Please lay out the negative supply conductor for a ceramic substrate in a 1200 V half-bridge. It carries no chips. It collects 150 A from bond wires and passes it to a terminal.

Datum is the ceramic's centre, with x across its 24 mm width. Fifteen aluminium wires, 0.5 mm thick with flat feet 1.5 mm long, land in a row at y = 6.5 between x = -4.4 and 9.2. Those from the diode land at x = 3.8 and beyond. The terminal's foot is 6 mm wide, centred on x = 0, and lies from y = -3.1 to 2.4.

Live copper surrounds it: beyond x = ±4.35 for y between -4 and 4, at x below -6 from y = 4 to 9, above y = 9, and below y = -5. The gaps are filled with silicone gel. The conductor is brazed to the ceramic, which is cooled from below. 300,000 a year; no etching.

A row of wires and one foot make a T with unequal arms. The crossbar is 16 x 3 mm and takes the wires; the stem is 6.7 mm wide and 9 mm long and takes the foot with 0.35 mm to spare on each side. All round, 1 mm is left to the live copper for the gel to fill.

I blank it from 0.3 mm oxygen-free copper foil with 0.4 mm corner radii, so no etching is needed.

The IGBT's wires land almost directly above the stem, so their current has a short way to go. The diode's wires land out on the long arm, and when the diode conducts, 150 A passes through 3 x 0.3 = 0.9 mm². At 167 A/mm² this relies on the brazed joint: the heat leaves through the ceramic under the strip instead of running along it.

CAD program (OpenSCAD, mm):

```openscad
// Minus island.

$fn = 96;

FOOT_X = 7.7;
CERAMIC_L = 24;
FOIL_T = 0.3;
FOIL_R = 0.4;
GAP = 1;
PAD_IN = 9;
NECK_W = 5;
LAND_W = 3;
FOIL_L = CERAMIC_L - 2 * GAP;
LAND_OUT = PAD_IN - GAP;
LAND_IN = LAND_OUT - LAND_W;
SIDE_X = FOIL_L / 2;
NECK_X = FOIL_L / 2 - NECK_W;
// inner corner of the live copper beside the stem
SOLE_X = (FOOT_X + GAP) / 2;
SOLE_Y = LAND_IN - GAP;
MINUS = [
    [GAP - NECK_X, LAND_OUT], [GAP - NECK_X, LAND_IN],
    [GAP - SOLE_X, LAND_IN], [GAP - SOLE_X, -SOLE_Y],
    [SOLE_X - GAP, -SOLE_Y], [SOLE_X - GAP, LAND_IN],
    [SIDE_X, LAND_IN], [SIDE_X, LAND_OUT]
];

// Rounds inner and outer corners alike.
module fillet(r) {
    offset(r = r) offset(r = -2 * r) offset(delta = r) children();
}

module foil() {
    linear_extrude(height = FOIL_T)
        fillet(FOIL_R) polygon(MINUS);
}

foil();
```
